- One of a pair of arms at the top of a mast. Together they hold the motor plate of an inclined auger on a beach robot.
- Each continues an upright 20 × 20 mm slot-profile post. The arm leans forward by 47° from the vertical, and the post's top is cut at half that angle.
- Datum: the knee, where the centrelines of post and arm meet.
- A flat gusset joins them on one side, with M5 screws 20 and 44 mm up the arm.
- The motor plate lies on the arm's upper rear face, with M5 screws 147 and 179 mm from the knee. It may need to shift when the auger is lined up.
- The arms stand 140 mm apart. The auger's motor weighs 1.2 kg and can jam with 15 N m about an axis square to the arms.
- Salt air. Four arms a year.

The post is slot profile already, so I carry the same 20 × 20 aluminium section on through the knee. The gusset then lies flat on both pieces, and the motor plate can slide along the slot until the auger runs true. Drilled holes would fix it in one place, so the arm has none at all.

A jam of 15 N m acts on two arms 140 mm apart as 15 / 0.14 = 107 N each, up one arm and down the other. That runs along the profile, where it is strongest, and the motor's 12 N hardly bend it.

The lower end is sawn at 23.5°, half of the 47°, so that it meets the post face to face. The joint takes the push directly, and the gusset's screws take the pull. The upper end is square. On its centreline the arm is 192 mm long, 13 mm past the last screw, which leaves room for the whole nut in the slot.

The model, in FreeCAD:

```python
"""Mast arm."""

import math
import FreeCAD as App
import Part
from FreeCAD import Vector

P = 20
SLOT_HALF = [(3.1, 10), (3.1, 8.4), (5.4, 8.4), (5.4, 6.5), (2.9, 4)]  # across the slot, out from the core
CORE_D = 4.2
PROFILE_R = 1.5
CROSS_X = (300, 470, 640)  # the middle one ends at the inner beams
SLOPE = 47
COS, SIN = math.cos(math.radians(SLOPE)), math.sin(math.radians(SLOPE))
MAST_X, ARM_S, ARM_END_N = CROSS_X[2], 770, 35
KNEE_Z = (ARM_S - MAST_X * COS) / SIN
KNEE_N = KNEE_Z * COS - MAST_X * SIN
X, Z = Vector(1, 0, 0), Vector(0, 0, 1)

length = ARM_END_N - KNEE_N
mitre = P / 2 * math.tan(math.radians(SLOPE / 2))

# Bar with its mitred end at the knee
outline = [(mitre, -P / 2), (length, -P / 2), (length, P / 2), (-mitre, P / 2)]
points = [Vector(x, y, -P / 2) for x, y in outline]
bar = Part.Face(Part.makePolygon(points + points[:1])).extrude(Z * P)
bar = bar.makeFillet(PROFILE_R, [e for e in bar.Edges if e.BoundBox.XLength > P])

# Slots on the four sides, and the core
points = [Vector(-P, a, b) for a, b in SLOT_HALF[::-1] + [(-a, b) for a, b in SLOT_HALF]]
slot = Part.Face(Part.makePolygon(points + points[:1])).extrude(X * (length + 2 * P))
slots = [slot.rotated(Vector(0, 0, 0), X, angle) for angle in (0, 90, 180, 270)]
core = Part.makeCylinder(CORE_D / 2, length + 2 * P, Vector(-P, 0, 0), X)

result = bar.cut(slots + [core])
Part.show(result)
```
